We need 1,600 nuts a year for the M30 x 3.5 tie bolts of a breaker. Each sits in a round pocket 47 mm in diameter, on a washer with a 31 mm hole, and the pocket's mouth is 57 mm above that washer. The bolt's end stands 36 mm above the washer. The joint needs 200 kN of preload, tightened with 1,200 N m from the open end, and it is hammered constantly. Nothing may stand out of the pocket.

A standard M30 hexagon is 46 mm across flats and 53 mm across corners, so it won't enter a 47 mm pocket, let alone with a spanner round it. I make the nut round, 46 mm in diameter, and drive it from inside through a 27 mm hexagon socket.

The length is a sum: 33 mm of thread, which is 1.1 times the bolt's diameter, 6 mm of relief at 33 mm bore, and 18 mm of socket. That makes 57 mm, flush with the mouth. The bolt ends inside the relief, 3 mm short of the key.

The face presses on the washer with 200,000 / 835 mm2 = 240 MPa, so the nut is of 42CrMo4 at 30 HRC. It is turned from bar, and the socket is broached. The wall at the socket's corners is 7 mm. Both ends have small chamfers to lead the nut in.

The part in CadQuery (millimetres):

```python
"""Through nut. A round nut with a hexagon socket, sunk in a round pocket. It bears on the washer at x = 0; the pocket's mouth is at x = 57."""

import math

import cadquery as cq

TIE_NUT_D = 46
TIE_NUT_L = 57
TIE_NUT_THREAD = 33
TIE_KEY = 27
TIE_KEY_L = 18
M30 = 30
TIE_NUT = [(0, TIE_NUT_D - 1), (0.5, TIE_NUT_D), (TIE_NUT_L - 0.5, TIE_NUT_D), (TIE_NUT_L, TIE_NUT_D - 1)]


def turn(outline):
    """Revolves an outline about the x axis."""
    corners = [(outline[0][0], 0), *[(x, d / 2) for x, d in outline], (outline[-1][0], 0)]
    return cq.Workplane("XY").polyline(corners).close().revolve(360, (0, 0, 0), (1, 0, 0))


def rod(d, length, x):
    return cq.Workplane("YZ", origin=(x, 0, 0)).circle(d / 2).extrude(length)


def socket(af, depth, x):
    """A hexagon socket for the end that lies at x."""
    return cq.Workplane("YZ", origin=(x, 0, 0)).polygon(6, af / math.cos(math.pi / 6)).extrude(-depth)


nut = (
    turn(TIE_NUT)
    .cut(rod(M30, TIE_NUT_L - TIE_KEY_L, 0))
    .cut(rod(M30 + 3, TIE_NUT_L - TIE_KEY_L - TIE_NUT_THREAD, TIE_NUT_THREAD))
    .cut(socket(TIE_KEY, TIE_KEY_L, TIE_NUT_L))
)

result = nut
```
